Forty a year of these will hang under the floor plate of a patrol robot. They work in pairs: each pair holds a fixed pin on which a wheel rocker swings.

The floor plate is 6 mm aluminium, with two countersunk holes for M6 over each block, 24 mm apart in the direction of travel. The pin lies across the robot, 41 mm below the plate's underside, midway between those holes. It is a shoulder screw, 12 mm in diameter. From the middle of the pair, the rocker's bush flange ends at 44.8 mm and needs 0.2 mm of play to the block, and the shoulder ends at 60 mm, where a head or a washer of up to 20 mm bears.

The more heavily loaded block takes 400 N upward at rest and up to 800 N when someone pushes the robot hard, 205 N fore and aft under braking, and 120 N along the pin when the robot turns. The pin needs a close fit in it, and mop water gets there.

The neighbours set the thickness: 60 − 44.8 − 0.2 = 15 mm, so that the shoulder screw clamps on its own shoulder and never squeezes the rocker.

The block is milled from aluminium 6061-T6, 40 mm long in the direction of travel and 55 mm high. The 12 mm hole is reamed, and lies 41 mm below the top face, with 8 mm of metal under it.

Two M6 threads, 16 mm deep, go into the top face 24 mm apart. They end above the pin's hole and to each side of it. Fore and aft, the 40 mm foot is ample. The thin direction decides: 120 N × 41 mm = 4.9 N m must be held over half the thickness, 7.5 mm, which takes 660 N of clamping. Two M6 screws give several times that.

The model, in CadQuery:

```python
"""Pivot block. The origin lies on the pin's axis, in one face of the block; x runs fore and aft, y points up to the floor plate, and z runs along the pin."""

import cadquery as cq

FLOOR_Z = 167
PIVOT_Z = 126
PIVOT_BUSH = (12, 14, 17)
PIVOT_BLOCK = (40, 55, 15)
PIVOT_SCREWS = 24
PITCH = {3: 0.5, 4: 0.7, 5: 0.8, 6: 1, 8: 1.25, 10: 1.5}
SIDES = (1, -1)


def tap(body, plane, points, d, depth):
    """Blind tapped holes, with the core drilled two pitches deeper than the thread."""
    return (
        body.copyWorkplane(plane)
        .pushPoints(points)
        .cboreHole(round(d - PITCH[d], 1), d, depth, depth + 2 * PITCH[d])
    )


(w, h, t), rise = PIVOT_BLOCK, FLOOR_Z - PIVOT_Z
part = (
    cq.Workplane("XY")
    .center(0, rise - h / 2)
    .box(w, h, t, centered=(True, True, False))
    .faces(">Z")
    .workplane(origin=(0, 0, 0))
    .hole(PIVOT_BUSH[0])
)
top = cq.Workplane("ZX", origin=(0, rise, 0))
part = tap(part, top, [(t / 2, side * PIVOT_SCREWS / 2) for side in SIDES], 6, 16)

result = part
```
